A screw jack tilts the hopper of a shredder, and its lower eye needs a pivot on the steel deck. All sizes are from the eye's centre. The deck's top lies 55 below. The eye is 30 wide, with an outer radius of 30 and a bore for a 25 mm pin that lies across the machine. The jack's body, 90 in diameter, begins 50 above the centre. While it lifts, the jack leans 6 to 8° to the rear and pushes with up to 25 kN. A side frame stands 95 to the right, so the pin can only be put in from the left. The eye must stay free to turn when the pin is tight. We make 40 machines a year, with one such pivot each.

The eye wants support on both sides, so this is a fork: a block of S355, 100 wide, 85 high and 80 deep. It is flame-cut with its slot, then reamed and tapped, and welded to the deck.

The slot is 32 wide for the 30 mm eye and ends 36 below the pin, 6 under the eye's rim. The cheeks rise 30 above the pin; at 8° of lean the jack's body clears them by 14.7.

The pin is a shoulder screw, 25 × 70, put in from the left. Its bore is 69.5 deep and ends in a step in the right cheek, where an M20 thread carries on. The shoulder seats on that step with 0.5 left under the head, so tightening can't pull the cheeks onto the eye. The thread is why the right cheek is 49 thick and the left one 19.

At 25 kN the shorter bearing length, 18.5, sees 12,500/(25 × 18.5) = 27 MPa.

The part in build123d (millimetres):

```python
"""Jack foot."""

from build123d import *

RIGHT = (1, 0, 0)
LEFT = (-1, 0, 0)
BACK = (0, 1, 0)


def at(point, way):
    """The place of a screw, pin or ring: its z points along way."""
    return Plane(origin=point, x_dir=BACK if way[0] else RIGHT, z_dir=way).location


def oblong(u0, u1, v0, v1, *radius):
    return [(u0, v0, *radius), (u1, v0, *radius), (u1, v1, *radius), (u0, v1, *radius)]


RAIL_Z = 330
JACK_FOOT = (320, 385)
JACK_PIN = 25
EYE_W = 30
CHEEK = 35
FORK_GAP, FORK_DEPTH, HEAD_GAP = EYE_W + 2, 36, 0.5  # the screw is tightened on its shoulder, and leaves the fork's cheeks free
HIGH = (Align.CENTER, Align.CENTER, Align.MAX)
CUT = Mode.SUBTRACT


def outline(points, holes=()):
    """A sketch through corners (u, v) or (u, v, radius), less holes (diameter, centres)."""
    corners = [p[:2] for p in points]
    area = sum(a[0] * b[1] - a[1] * b[0] for a, b in zip(corners, corners[1:] + corners[:1]))
    with BuildSketch() as sketch:
        Polygon(*(corners if area > 0 else corners[::-1]), align=None)
        for u, v, radius in (p for p in points if len(p) == 3):
            fillet(sketch.vertices().sort_by_distance((u, v, 0))[0], radius)
        for d, centres in holes:
            with Locations(*centres):
                Circle(d / 2, mode=CUT)
    return sketch.sketch


def side(points, holes=(), x=0):
    """An outline in (y, z), on the plane at x."""
    return Plane.YZ.offset(x) * outline(points, holes)


def drill(places, d, depth, start=0):
    """Holes down the z of each place, from start to depth under it."""
    with Locations(*[place * Pos(0, 0, -start) for place in places]):
        Cylinder(d / 2, depth - start, align=HIGH, mode=CUT)


length = 2 * CHEEK + 30
low = RAIL_Z - JACK_FOOT[1]
high = 30

pin = [at((-CHEEK, 0, 0), LEFT)]
with BuildPart() as part:
    extrude(side(oblong(-40, 40, low, high), x=-CHEEK), length)
    Box(FORK_GAP, 80, 2 * FORK_DEPTH, mode=CUT)
    drill(pin, JACK_PIN, 2 * CHEEK - HEAD_GAP)
    drill(pin, 20, 2 * CHEEK + 35)

result = part.part
```
